On the side of a robot's arm, fifteen M16 screws sit in open counterbores that would fill with weld spatter. Give them a cover that a fitter can take off quickly.

All sizes are about the joint's axis. The counterbores are 26 mm wide on a circle of 188, and the screw heads end 1 mm below the floor round them. That floor is flat and 284 mm across, at the bottom of a recess 23 mm deep. In its middle a pocket opens, 140 mm wide at the floor. Three M4 threads, 10 deep, stand on a circle of 210, at 0, 120 and 240°.

The cover bears no load beyond a knock from a hand or a tool. It will be seen, on an arm that is painted. One per robot, 1,500 a year.

The screw heads lie below the floor, so a flat ring is enough. It is laser cut from 2 mm S235 sheet, tumbled to take the edges off, and powder coated. No bend and no tool is needed.

The counterbores reach from 81 to 107 mm from the axis. The ring spans 70 to 125 mm, so it rests on 11 mm of floor inside them and 18 mm outside. Its hole of 140 mm matches the mouth of the middle pocket. Its outside of 250 mm stays 17 mm clear of the recess's wall, which leaves room for fingers and for the wall's cast surface.

Three 4.5 mm holes take M4 screws, few enough for a quick change. They give a little play for the coating and for the position of the threads.

The model, in OpenSCAD:

```openscad
// Head cover.

$fn = 96;

CLEAR_4 = 4.5;
HEAD_COVER_HOLES = [for (a = [0, 120, 240]) 105 * [cos(a), sin(a)]];
HEAD_COVER = [250, 140];
COVER_T = 2;

module disc(height, d, bore) {
    linear_extrude(height)
        difference() {
            circle(d = d, $fn = 360);
            circle(d = bore, $fn = 360);
        }
}

eps = 0.01;

difference() {
    disc(COVER_T, HEAD_COVER[0], HEAD_COVER[1]);
    for (p = HEAD_COVER_HOLES)
        translate([p[0], p[1], -eps])
            cylinder(d = CLEAR_4, h = COVER_T + 2 * eps);
}
```
